- Two cables hang down each side of a chip chute in a machine cabinet, from clips under the tray to glands in the front wall. This part holds them in place halfway, so that they can't swing against the chute or the drawer.
- 300 a year: one for each side, and the same piece should fit both.
- Widths are from the cabinet's middle plane. The chute's side is at 110 mm, the inner face of the cabinet wall at 297 mm; both are mild steel sheet.
- The cables run upright, with their middles at 125 and 160 mm. They are 7.6 to 10 mm thick.
- They are held with ordinary cable ties up to 4.8 mm wide, which an electrician fits and cuts off again.
- The load is the cables' own weight and a tug by hand. Some coolant mist.

A strip between chute and wall, with slots for the ties, is all that is needed here. It is cut flat from 3 mm S235 and welded at both ends, so it is 187 mm long, the full distance from 110 to 297 mm.

Each cable has a pair of slots, 12 mm apart between centres. A slot is 4 mm wide and 8 mm high. It lies 4 to 8 mm from the cable's middle, so a tie round a 10 mm cable goes straight back through the bar and draws the cable against it. The 8 mm height takes the 4.8 mm tie with its width along the cable.

The bar is 24 mm high, which leaves 8 mm of metal above and below each slot. Slots instead of clips need no screws or threads.

Being flat, without a front or back, the bar serves the other side of the chute when it is turned round.

The model, in build123d:

```python
"""Cable bar. Between chute and left wall, with two slots for the tie of each cable."""

from build123d import *

SIDE = 300
PLATE = 3
CHUTE_HALF = 110
BEARER_LINES = (-160, -125, 160, 125)  # middles of the mains, pump, motor and control cable
CUT = Mode.SUBTRACT


def block(x, y, z, mode=Mode.ADD):
    """A box between pairs of coordinates."""
    with Locations((sum(x) / 2, sum(y) / 2, sum(z) / 2)):
        Box(abs(x[1] - x[0]), abs(y[1] - y[0]), abs(z[1] - z[0]), mode=mode)


with BuildPart() as bar:
    block((-PLATE / 2, PLATE / 2), (CHUTE_HALF, SIDE - PLATE), (-12, 12))
    with Locations(*[(0, y + side * 6, 0) for y in BEARER_LINES[2:] for side in (-1, 1)]):
        Box(PLATE, 4, 8, mode=CUT)

result = bar.part
```
